Two sections of a satellite's pressurised hull meet at flat rings too wide for the shop to face or groove. An O-ring seals between them. A separate part must set the O-ring's squeeze and keep the gas from pushing it out.

Radii are from the hull's axis.

- O-ring: 8 mm cord, 1,754 mm inside diameter, to be squeezed by about a quarter.
- Both rings are flat aluminium and end at a radius of 913 mm.
- 48 M8 screws pass on a radius of 899 mm.
- Gas inside at 1 bar, vacuum outside.
- The part stays clamped for the whole mission; it must survive being lifted in and out during assembly.

Quantity: one a year.

A loose flat ring does the work of a machined groove. Its thickness sets the squeeze: 8 − 6 = 2 mm, or 25% of the cord. Its bore, at 885 mm radius, is exactly the O-ring's outside, so the gas presses the cord against a solid wall.

Rolled sheet has an even thickness without machining, so the ring is cut from 6 mm 5052-H32 in one piece. A joint in the bore would nip the cord.

It reaches out to the flanges' rim at 913 mm. That gives a 28 mm wide band, with 9 mm of metal on each side of the screw holes. The gas load on its bore is small: 0.1 × 885/28 = 3 MPa of hoop stress.

The holes are 10 mm for M8 screws, because 48 of them must line up with two welded sections. Only the outer edges are broken, by 0.3 mm; the bore stays square to back the seal.

The model, in CadQuery:

```python
"""Cone shim."""

import cadquery as cq

EDGE_BREAK = 0.3
CLEAR = {3: 3.4, 4: 4.5, 5: 5.5, 6: 6.6, 8: 9, 16: 17.5}
SHIM = 6
FLANGES = {"payload": (2170, 410, 24), "cone": (3838, 885, 48), "instrument": (4378, 1068, 64), "service": (5600, 1182, 90)}
BOLT_OUT = 14
RIM_OUT = 28


def outer_rims(disc):
    """Of a ring whose bore is welded or holds a seal, and so stays square."""
    return disc.edges(cq.selectors.RadiusNthSelector(-1))


name = "cone"
_, r, count = FLANGES[name]

part = cq.Workplane("XY").circle(r + RIM_OUT).circle(r).extrude(SHIM)
part = outer_rims(part).chamfer(EDGE_BREAK)
part = (
    part.faces(">Z")
    .workplane(origin=(0, 0, 0))
    .polarArray(r + BOLT_OUT, 180 / count, 360, count)
    .hole(CLEAR[8] + 1)
)

result = part
```
